Job: the bladed half of a closed impeller that sucks a window cleaning robot onto the glass. It must make about 2,750 Pa at 25,000 rpm.

Heights are in mm from the middle of the metal bush, up toward the motor.
- Bush: aluminium, 6 across, 7.5 long, knurled; it is pressed on the motor's shaft later.
- Spin: counter-clockwise, seen from the motor.
- Shroud: a flat ring with an eye of radius 12.6, its upper face at -4.25. The blades are welded to it and may sink 0.4 into it.
- Above: the motor's frame at 5.75. Two screw heads, 5 across, hang from it on radius 8, down to 3.65.
- Around: a wall of radius 32.2, with room for the air to turn upward.
- It must be possible to balance the welded impeller by taking material away.
- The air is damp and holds ammonia. 100,000 a year.

Pressure comes from blade speed. Nine backward-curved blades end at a radius of 27.6 mm and run at 72 m/s; with a coefficient of 0.44, 0.44 x 1.2 x 72² gives about 2,750 Pa, still to be tested. The back plate's radius is 28.5 mm, which leaves 3.7 mm to the wall.

Glass-filled nylon suits the speed. A spinning rim sees about density times speed squared, 1,360 x 75² = 7.6 MPa, a small part of its strength. The part is moulded round the knurled bush, so the two can't slip.

The plate is 1.5 mm thick. The blades are 1.25 mm thick at the plate, a little thinner at their edges, and sink 0.4 mm into the shroud for the weld. On top, the plate stays 0.9 mm below the two screw heads, and the hub's collar ends at radius 5, inside them. A raised land, 2.5 mm wide and 1 mm high, runs round the rim. It is there to be milled for balance, so the cutter never reaches the plate.

The part in build123d (millimetres):

```python
"""Impeller."""

import math
from functools import cache
from build123d import *

DRAFT = 0.75
IMPELLER_R = 28.5
EYE_R = 12.5
BLADES = 9
BLADE_Z = 44.6
BACKPLATE_Z = 50.5
IMPELLER_TOP = 52
LAND_W, LAND_H = 2.5, 1                 # the rims of back plate and shroud, from which the impeller is balanced
BUSH_D = 6
BUSH_L = 7.5
BUSH_Z = IMPELLER_TOP + LAND_H - BUSH_L / 2     # the bush's middle is the impeller's origin


def polar(r, angle):
    return r * math.cos(math.radians(angle)), r * math.sin(math.radians(angle))


def section(*points, plane=Plane.XZ):
    """A closed section through points (r, z) or (r, z, corner radius)."""
    with BuildSketch(plane) as sketch:
        Polygon(*[p[:2] for p in points], align=None)
        for p in points:
            if len(p) > 2:
                fillet(sketch.vertices().sort_by_distance((p[0], p[1], 0))[0], p[2])
    return sketch.sketch


def rise(sketch, root, tip, mode=Mode.ADD, taper=DRAFT):
    """Extrudes a plan from the height root to the height tip; it narrows toward the tip by the draft."""
    way = (0, 0, 1 if tip > root else -1)
    for face in sketch.faces():
        with BuildPart() as prism:
            extrude(Pos(0, 0, root) * face, amount=abs(tip - root), dir=way)
            if taper:
                draft(prism.faces() - prism.faces().filter_by(Axis.Z), Plane((0, 0, root), z_dir=way), taper)
        add(prism.part, mode=mode)


def blade_plan(thickness):
    """Backward-curved blades."""
    with BuildLine() as camber:
        ThreePointArc(polar(EYE_R + 1.6, 0), polar(20.5, -27), polar(IMPELLER_R - 1.5, -48))
    with BuildSketch() as sketch:
        with PolarLocations(0, BLADES):
            SlotArc(camber.edge(), thickness)
    return sketch.sketch


@cache
def make_impeller():
    """Welded to its shroud, it is balanced in two planes to grade G6.3, 0.03 g mm, by milling the lands on both rims."""
    r, plate, top, foot, land = BUSH_D / 2, BACKPLATE_Z - BUSH_Z, IMPELLER_TOP - BUSH_Z, 0.5 - BUSH_L / 2, IMPELLER_R - LAND_W
    with BuildPart() as impeller:
        revolve(section((r, foot), (r + 1.5, foot), (r + 1.8, plate, 1), (IMPELLER_R, plate), (IMPELLER_R, top + LAND_H), (land, top + LAND_H), (land - LAND_H, top),
                        (r + 2.1, top), (r + 2, top + LAND_H), (r, top + LAND_H)), Axis.Z)
        rise(blade_plan(1.25), plate, BLADE_Z - BUSH_Z)
    return impeller.part


result = make_impeller()
```
